Rotor shaft for a stepper motor, 3,000 a year. z = 0 is the mounting face, +z the output side.

Two bearings of 8 mm bore and 7 mm width sit at z = −1 to −8 and −94.4 to −101.4; their inner rings are 12.5 mm outside. Between them a pack of steel cores and three axially magnetised rings, 10 mm bore and 76 mm long, starts at −13 and needs a stop there. Its key tabs are 2.96 mm wide and reach in to radius 4.2 mm. The shaft must not carry flux past the magnets. A 3 mm retaining ring is pressed on behind the pack.

The output end is 6.35 mm. A pulley sits on it, with an M3 set screw at z = 4.8, and a clamp grips from 23 to 27 mm. The belt pulls 150 N at z = 14.4, turning; torque is 1.25 N m. The end must stay below z = 32.3.

The housing floor at −105.6 should catch the shaft if a blow drives it back. Between this floor and the rear bearing's outer ring sits a wave spring, 17 mm inside, which presses with 100 N and stiffens by 49 N per millimetre.

Carbon steel would short the magnets, so I take cold-drawn 303, which is practically non-magnetic and cuts well. Both ends are turned from bar, the keyway and flat are milled, and the running diameters are ground in one holding, so they share an axis.

Bending decides the output end. Where the step's 0.4 mm fillet runs out at z = 0, 150 N × 14.4 mm / 25.1 mm³ gives 86 MPa. The fillet raises that about 1.8 times, to 155 MPa, and it reverses at every turn. 303 bears about 240 MPa in endless reversed bending, so the end holds with a factor of 1.5.

A collar 12 mm across and 5 mm long separates front bearing and pack, and is the stop for both. It is smaller than the bearing's inner ring, so it cannot rub the seal. The pack's seat is 9.97 mm and the bearing journals 8.006 mm, for a press fit.

The keyway's floor is at radius 4.1 mm, just above the rear journal, so the cutter runs out there without marking it. A flat 0.5 mm deep takes the set screw. The tail ends 0.4 mm short of the housing floor.

The model, in build123d:

```python
"""Shaft. The rotor's pack is pressed up to the collar. The keyway lies on +x and runs out over the rear journal; the tail reaches through the wave spring."""

import math
from build123d import *

LEAD_IN = 0.4
CHAMFER = 0.3
BEARING_BORE = 8
BEARING_W = 7
FRONT_BEARING_Z = -1
COLLAR_D, COLLAR_L = 12, 5
END_RING_L = 3
STACK_PLAY = 2.4  # free shaft between end ring and rear bearing: the pack's length has no effect on the bearings
WAVE_ROOM = 4.2
STOP_GAP = 0.4  # a knock on the shaft ends on the floor of the rear seat, with the spring at 120 N and 960 MPa
SHEET = 0.5
STACKS = 3
CORE_SHEETS = 22
MAGNET_T = 2
CORE_BORE = 10
KEY_W, KEY_DEPTH = 3, 0.9
CORE_L = CORE_SHEETS * SHEET
IRON_L = 2 * STACKS * (CORE_L + MAGNET_T) - MAGNET_T
IRON_FRONT = FRONT_BEARING_Z - BEARING_W - COLLAR_L
IRON_REAR = IRON_FRONT - IRON_L
REAR_BEARING_Z = IRON_REAR - END_RING_L - STACK_PLAY
SEAT_FLOOR = REAR_BEARING_Z - BEARING_W - WAVE_ROOM
SHAFT_D = 6.35
SHAFT_TIP = 31.5
SHAFT_STEP, SHAFT_ROOT_R = -0.4, 0.4
SHAFT_TAIL, TAIL_D = SEAT_FLOOR + STOP_GAP, 7.4
JOURNAL_END = REAR_BEARING_Z - BEARING_W - 0.5
JOURNAL_D = BEARING_BORE + 0.006  # k5
CORE_SEAT_D = CORE_BORE - 0.03
FLAT_DEPTH, FLAT_L = 0.5, 6.2
CENTRE_DEPTH = 1.5
SET_SCREW_Z = 4.8


def slope(length, angle):
    return abs(length) * math.tan(math.radians(angle))


def half_section(*corners):
    """A turned piece's section through (radius, z) corners."""
    with BuildSketch(Plane.XZ) as section:
        Polygon(*corners, align=None)
    return section.sketch


def edges_at(shape, z):
    return shape.edges().filter_by(lambda e: all(abs((e @ t).Z - z) < 1e-4 for t in (0, 0.4, 1)))


tip, journal, seat, front = SHAFT_D / 2, JOURNAL_D / 2, CORE_SEAT_D / 2, FRONT_BEARING_Z - BEARING_W
centre = slope(CENTRE_DEPTH, 30)
with BuildPart() as shaft:
    revolve(half_section((0, SHAFT_TIP - CENTRE_DEPTH), (centre, SHAFT_TIP), (tip - LEAD_IN, SHAFT_TIP), (tip, SHAFT_TIP - LEAD_IN), (tip, SHAFT_STEP), (journal - CHAMFER, SHAFT_STEP), (journal, SHAFT_STEP - CHAMFER),
                         (journal, front), (COLLAR_D / 2, front), (COLLAR_D / 2, IRON_FRONT), (seat, IRON_FRONT),
                         (seat, REAR_BEARING_Z + CHAMFER), (seat - CHAMFER, REAR_BEARING_Z), (journal, REAR_BEARING_Z), (journal, JOURNAL_END + CHAMFER), (TAIL_D / 2, JOURNAL_END),
                         (TAIL_D / 2, SHAFT_TAIL + LEAD_IN), (TAIL_D / 2 - LEAD_IN, SHAFT_TAIL), (centre, SHAFT_TAIL), (0, SHAFT_TAIL + CENTRE_DEPTH)), Axis.Z)
    fillet(edges_at(shaft, SHAFT_STEP).filter_by(GeomType.CIRCLE).sort_by(SortBy.RADIUS)[0], SHAFT_ROOT_R)
    with BuildSketch(Plane((CORE_BORE / 2 - KEY_DEPTH, 0, IRON_FRONT), x_dir=(0, 0, -1), z_dir=(1, 0, 0))):
        SlotCenterPoint((IRON_L, 0), (0, 0), KEY_W)
    extrude(amount=COLLAR_D / 2, mode=Mode.SUBTRACT)
    with BuildSketch(Plane((FLAT_DEPTH - tip, 0, SET_SCREW_Z), x_dir=(0, 0, 1), z_dir=(-1, 0, 0))):
        Rectangle(FLAT_L, SHAFT_D)
    extrude(amount=FLAT_DEPTH, mode=Mode.SUBTRACT)

result = shaft.part
```
